Six identical check valves control a pump's water at up to 172 bar and 60 °C, and each needs a seat that can be replaced. The seat drops into a brass bore; its flat floor is the datum and has an 11 mm passage in it. The bore is 18 mm wide up to 5.5 mm, then opens at 45° to 22 mm. A flat disc 14 mm wide closes on the seat 11 mm above the floor. A plastic cage, 20 mm outside and 16.4 mm inside, stands around it from 8.5 mm up. The cage has two barbs that reach in to 15.1 mm across, up to 9.6 mm, and the two should stay together when handled. The seat is sealed in its bore by a 15 × 2 O-ring over a 1.2 mm backup ring on the floor. That makes 48,000 a year.

When the disc shuts, pressure presses the seat down over the 15 mm circle inside its O-ring, with 177 mm² × 17.2 MPa = 3.0 kN. Its tail stands on the floor with 68 mm², which puts 45 MPa on the brass.

The tail is 15 mm in diameter and 4 mm high. That leaves a 1.5 mm gap for the 2 mm O-ring, a squeeze of 25 %, and 2.8 mm of height above the backup ring. Over it a 17.94 mm land centres the seat in the bore. A 20 mm rim carries the cage at 8.5 mm and stays clear of the bore's cone, so the tail alone takes the load.

A bead of 15.8 mm above a 14.8 mm groove lets the cage's barbs snap in. The top face is flat to 15 mm, 0.5 mm beyond the disc all round.

It is turned from stainless 304 bar in two chuckings, and the face is ground so that a flat disc seals on it.

The part in FreeCAD (millimetres):

```python
"""Valve seat."""

import FreeCAD as App
import Part
from FreeCAD import Vector

PASSAGE_D = 11
SEAT_TAIL = 4
SEAT_RIM = 8.5
SEAT_FACE = 11
SEAT_BEAD = 15.8
SEAT_GROOVE = (14.8, SEAT_RIM, 9.8)


def groove(d, z0, z1, outside):
    return [(outside / 2, z0), (d / 2, z0), (d / 2, z1), (outside / 2, z1)]


SEAT_PROFILE = [(PASSAGE_D / 2, 0), (7.2, 0), (7.5, 0.3), (7.5, SEAT_TAIL), (8.97, SEAT_TAIL), (8.97, SEAT_RIM - 1.3), (10, SEAT_RIM - 1.3), (10, SEAT_RIM),
                *groove(*SEAT_GROOVE, SEAT_BEAD)[1:], (SEAT_BEAD / 2, SEAT_FACE - 0.4), (SEAT_BEAD / 2 - 0.4, SEAT_FACE), (PASSAGE_D / 2, SEAT_FACE)]

points = [Vector(r, 0, z) for r, z in SEAT_PROFILE]
profile = Part.Face(Part.makePolygon(points + [points[0]]))
result = profile.revolve(Vector(0, 0, 0), Vector(0, 0, 1), 360)
Part.show(result)
```
